- Piston of a single-acting lift cylinder in a stacker's mast; 60 a year.
- Barrel: bore 101.6 mm, with 866 mm between its base and its gland. The stroke is 830.
- Rod: 69.85 mm, with a blind M16 thread in its end.
- Seal with guide rings: needs a groove 18 mm wide with an 85.6 mm root.
- Oil comes from below, through a 12 mm hole in the base, 33 mm off the axis. The piston rests on that base when the lift is down.
- Load: 90 kN upward with the full load, 130 kN at the relief valve's 16 MPa.
- No oil may pass to the rod's side.
- The rod always pushes; only its own piston hangs on it.

A leak through the middle is the risk to design out, so no hole passes through. A stud in a blind M16 thread, 19 mm deep, holds piston and rod together, and 4.8 mm of steel stay below the drill's point.

The stud carries almost nothing. The rod stands in a recess 4 mm deep and 69.95 wide, which centres it, and takes the thrust on its end face: 130 kN over 3,630 mm² is 36 MPa.

The height is 866 − 830 = 36 mm. The seal's groove sits in the middle of the 32 mm below the recess. The body is 101.1 mm across, so the guide rings touch the barrel and the steel does not.

Underneath, a boss of 30 mm stands 1.5 mm proud. With the lift down, oil can spread below the piston and start it. C45 is turned from bar and stays bare in the oil.

The model, in build123d:

```python
"""Centre piston."""

from typing import NamedTuple
from build123d import *

T25 = 25.4
G12 = 20.955
PITCH = {4: 0.7, 5: 0.8, 6: 1, 8: 1.25, 10: 1.5, 12: 1.75, 16: 2, 20: 2.5, G12: 1.814}
POINT = 0.3  # length of a drill's point over its diameter
INNER_Z = 126
FREE_LIFT = 1660
CROSSHEAD_Z = 1400
SEAT_TOP = INNER_Z + 2 * T25


class Ram(NamedTuple):
    """A single-acting lift cylinder: tube outside, bore, rod, stroke, gland thread, collar, the gland's neck and the height of its head, rod length."""
    tube: float
    bore: float
    rod: float
    stroke: float
    thread: float
    collar: float
    neck: float
    head: float
    length: float


RAM_BASE = 52
PISTON_HIGH = 36
ROD_SEAT = 4
PISTON_RELIEF = 1.5
STUD_TAP = 19
SEAL_WIDTH = 18
SEAL_DEEP = 8
ROD_FOOT = RAM_BASE + PISTON_HIGH - ROD_SEAT
CENTRE_RAM = Ram(114.3, 101.6, 69.85, FREE_LIFT / 2, 108, 127, 88, 26, CROSSHEAD_Z - SEAT_TOP - ROD_FOOT)
CUT = Mode.SUBTRACT
UP = (0, 0, 1)


def at(origin, z=UP, x=None):
    return Plane(origin, x_dir=x or ((1, 0, 0) if abs(Vector(z).X) < 1e-6 else Vector(0, 0, 1).cross(Vector(z))), z_dir=z).location


def shape_of(points):
    """A face from corners; a third number rounds that corner."""
    face = Face(Wire.make_polygon([(p[0], p[1], 0) for p in points]))
    for p in points:
        if len(p) > 2 and p[2]:
            face = face.fillet_2d(p[2], [face.vertices().sort_by_distance((p[0], p[1], 0))[0]])
    return face


def spin(*profile, places=((0, 0),), mode=Mode.ADD):
    """Revolves a profile of (radius, z) about z."""
    with Locations(*places):
        add(Solid.revolve(Plane.XZ * shape_of(profile), 360, Axis.Z), mode=mode)


def tap_drill(size, pitch):
    return round(size - pitch, 1) if size < 14 else round(2 * (size - pitch)) / 2


def tapped(size, depth, *places, pitch=None):
    pitch = pitch or PITCH[size]
    core, floor = tap_drill(size, pitch) / 2, -depth - 2 * pitch
    spin((0, 0), (size / 2, 0), (size / 2, -depth), (core, -depth), (core, floor), (0, floor - 2 * POINT * core), places=places, mode=CUT)


def piston_profile(ram):
    """From the axis below round to the rim of the rod's seat."""
    r, groove, boss, low = ram.bore / 2 - 0.25, ram.bore / 2 - SEAL_DEEP, round(ram.bore / 7), (PISTON_HIGH - ROD_SEAT - SEAL_WIDTH) / 2
    return [(0, 0), (boss, 0), (boss, PISTON_RELIEF), (r - 1, PISTON_RELIEF), (r, PISTON_RELIEF + 1), (r, low), (groove, low), (groove, low + SEAL_WIDTH), (r, low + SEAL_WIDTH),
            (r, PISTON_HIGH - 1), (r - 1, PISTON_HIGH)]


def rod_seat(ram):
    seat = ram.rod / 2 + 0.05
    return [(seat + 0.5, PISTON_HIGH), (seat, PISTON_HIGH - 0.5), (seat, PISTON_HIGH - ROD_SEAT)]


ram = CENTRE_RAM

floor = PISTON_HIGH - ROD_SEAT
with BuildPart() as head:
    spin(*piston_profile(ram), *rod_seat(ram), (0, floor))
    tapped(16, STUD_TAP, at((0, 0, floor)))

result = head.part
```
